Folding stays on a tea cart need a pivot pin that never works loose. Each pin is fixed for good in one brass sheet and lets a link turn on it.

- The fixed sheet is 2 mm thick with a 3.2 mm hole. Both its sides can be reached during assembly.
- The link is 2 mm thick with a 4.3 mm hole. It must turn freely after the pin is fixed and must not come off.
- The worst load is 160 N from the link, square to the pin.
- The same pin also serves as a stop, with a link's edge resting against its side at about 45 N.
- Eight per cart, 960 a year. It is in view beside other brass parts, and there is no oiling.

A plain rivet would clamp the link when it is closed. This one has a shoulder, 4 mm thick and 2.4 long, that seats on the fixed sheet. The setting force goes through the shoulder, and the 2 mm link keeps 0.4 mm of play. A head 6 mm wide and 1.2 thick holds the link on.

Below the shoulder a 3 mm shank passes through the sheet, and its end is upset to a tail 4.5 mm wide. The 160 N shears the shank at 23 MPa. Acting up to 1.4 mm above the sheet, it also bends it, by 224 Nmm over 2.65 mm³, or 85 MPa. The clamped shoulder relieves that.

I turn the blank from C260 brass, which is ductile enough to be upset cold and matches the links. As a stop, the shoulder's round side meets the link's edge, and the head overlaps that edge by 1 mm, so the link can't slip off sideways.

CAD program (OpenSCAD, mm):

```openscad
// Stay rivet.

$fn = 96;

SHEET = 2;
END_PLAY = 0.2;
RIVET = 3;
RIVET_SHOULDER = 4;
RIVET_HEAD = 6;
RIVET_TAIL = 4.5;
RIVET_HEAD_H = 1.2;
TAIL_FILLET = 0.8;
LAYER = SHEET + END_PLAY;

low = -SHEET - RIVET_HEAD_H;

// A round piece about Z, from its [radius, z] corners.
module turning(corners) {
    rotate_extrude()
        polygon(corners);
}

// The shoulder ends at z = 0; the tail lies below the sheet that it is set in.
module shoulder_rivet(tail) {
    neck = LAYER + END_PLAY;
    turning(concat(
        [
            [0, neck + RIVET_HEAD_H],
            [RIVET_HEAD / 2, neck + RIVET_HEAD_H],
            [RIVET_HEAD / 2, neck],
            [RIVET_SHOULDER / 2, neck],
            [RIVET_SHOULDER / 2, 0],
            [RIVET / 2, 0]
        ],
        tail
    ));
}

// Rounded lower edge of the tail, from its side to its end face.
tail_round = [
    for (a = [0 : -360 / $fn : -90])
        [RIVET_TAIL / 2 - TAIL_FILLET + TAIL_FILLET * cos(a),
         low + TAIL_FILLET + TAIL_FILLET * sin(a)]
];

shoulder_rivet(concat(
    [[RIVET / 2, -SHEET], [RIVET_TAIL / 2, -SHEET]],
    tail_round,
    [[0, low]]
));
```
